We need a housing for the spring plunger that locks a glass lifter's rotation. It sits on the front of a painted steel disc, over the plunger's 14 mm guide hole, whose centre is 26 mm from the disc's edge.

Heights are from the disc's front face, with the plunger home. Its 13.8 mm body ends at 1 mm, where the spring sits: 13 mm outside, 22 mm long when fitted. A 10 mm stem follows up to 16 mm, then an 8 mm neck up to 27 mm, where the pull knob starts and must come to rest. Pulled out, the plunger has to stop after 7 mm. The side load stays in the disc. It lives outdoors; 300 a year.

One turned cup does three jobs: it holds the spring, stops the pull and seats the knob. It is 27 mm high, so the knob rests on its top with the plunger home. Its floor lies at 23 mm, where the plunger's 10 mm stem strikes after 7 mm of travel, and where the fitted spring ends.

The disc guides the plunger's body, so the 15 mm bore only has to clear body and spring, with room for paint. An 8.8 mm eye passes the 8 mm neck but not the stem, and 4 mm of metal round it takes the stop.

Outside it is 26 mm, which leaves a 5.5 mm wall to weld and 13 mm to the disc's edge. S355 bar suits the weld to the disc. The bore is turned from the open end.

CAD program (CadQuery, mm):

```python
"""Index barrel. Its open end stands on the disc's front face, which is at z = 131 here; the brief's heights start from there."""

import cadquery as cq

DISC_T = 15
DISC_H = 116
DISC_FACE = DISC_H + DISC_T
BARREL_D, BARREL_BORE, BARREL_EYE = 26, 15, 8.8
BARREL_H, BARREL_FLOOR_H, BARREL_TOP = DISC_FACE, 154, 158

barrel = (
    cq.Workplane("XY", origin=(0, 0, BARREL_H))
    .circle(BARREL_D / 2)
    .extrude(BARREL_TOP - BARREL_H)
    .edges("%CIRCLE")
    .chamfer(1)
    .faces("<Z")
    .workplane()
    .hole(BARREL_BORE, BARREL_FLOOR_H - BARREL_H)
    .faces(">Z")
    .workplane()
    .hole(BARREL_EYE)
)
barrel = barrel.faces("<Z").edges(cq.selectors.RadiusNthSelector(0)).chamfer(0.5)
barrel = barrel.faces(">Z").edges(cq.selectors.RadiusNthSelector(0)).chamfer(0.5)

result = barrel
```
